- Carries one free wheel beside a robot's body.
- Datum: the wheel's axis; x runs along the body to the box that supports the wheel.
- Box: flat face from x = 44 onward, M2.5 threads at x = 59.5 and 71, 8 mm above and below the axis.
- Wheel: 104 mm in diameter and 15 mm wide, its inner face 4 mm outside the box's face.
- Stub axle, fitted from the body's side: flange 20 mm across, 7.97 mm pilot, two M2.5 clearance holes 7 mm either side of the axis along x. Its flange bears in the plane of the box's face.
- Load at the tread: 40 N upward and 30 N sideways, when its pair of wheels carries the robot's raised front.
- Indoor floors, some dust.
- Sixteen a year.

Only 4 mm lies between box and wheel, so the carrier is a flat 3 mm plate and leaves 1 mm to the turning wheel. It is 88.5 mm long and 26 mm high, rounded about the axle.

The upward load acts parallel to the plate, which is stiff that way, but 10 mm outside its middle, so it also twists it. The side load bends it flat. At the end of its window, next to the box, two strips 6 mm high remain: 30 × 44 / 18 = 73 MPa. The twist reaches 30 × 52 + 40 × 10 = 1,960 N mm. If the strips, whose middles lie 20 mm apart, took it by bending alone, it would add 1,960 / 20 × 15 / 9 = 163 MPa, which makes 236 MPa in all. 7075-T6 has ample strength for that, and holds M2.5 threads cut in only 3 mm.

The window, 30 × 14 mm, takes out metal behind the wheel. An 8 mm reamed hole centres the axle's pilot, so the two screws only clamp. The box's four screws lie beyond the wheel's 52 mm radius, where their heads have room and a driver reaches them.

The outline is laser-cut; the holes are drilled, reamed and tapped.

The part in CadQuery (millimetres):

```python
"""Axle carrier."""

import cadquery as cq

CLEAR = {2: 2.2, 2.5: 2.7, 3: 3.4}
BOTH = (-1, 1)

FRONT_WALL = 60  # from the wheel's axis
CARRIER_SPOTS = [(x, s * 8) for x in (-0.5, 11) for s in BOTH]
CARRIER_T = 3
CARRIER_HALF = 13
CARRIER_END = FRONT_WALL + 15.5
CARRIER_WINDOW = (14, 44, -7, 7, 4)  # behind the wheel
AXLE_PILOT = 8
AXLE_CIRCLE = 14

carrier = (
    cq.Workplane("XY")
    .moveTo(0, -CARRIER_HALF)
    .lineTo(CARRIER_END, -CARRIER_HALF)
    .lineTo(CARRIER_END, CARRIER_HALF)
    .lineTo(0, CARRIER_HALF)
    .threePointArc((-CARRIER_HALF, 0), (0, -CARRIER_HALF))
    .close()
    .extrude(CARRIER_T)
    .edges("|Z and >X")
    .fillet(2)
)

x0, x1, y0, y1, r = CARRIER_WINDOW
window = (
    cq.Workplane("XY")
    .center((x0 + x1) / 2, (y0 + y1) / 2)
    .rect(x1 - x0, y1 - y0)
    .extrude(CARRIER_T)
    .edges("|Z")
    .fillet(r)
)
carrier = carrier.cut(window)

carrier = (
    carrier.faces(">Z")
    .workplane(origin=(0, 0, CARRIER_T))
    .tag("top")
    .pushPoints([(FRONT_WALL + x, y) for x, y in CARRIER_SPOTS])
    .hole(CLEAR[2.5])
    .workplaneFromTagged("top")
    .hole(AXLE_PILOT)
    .workplaneFromTagged("top")
    .pushPoints([(s * AXLE_CIRCLE / 2, 0) for s in BOTH])
    .hole(2.5)
)

result = carrier
```
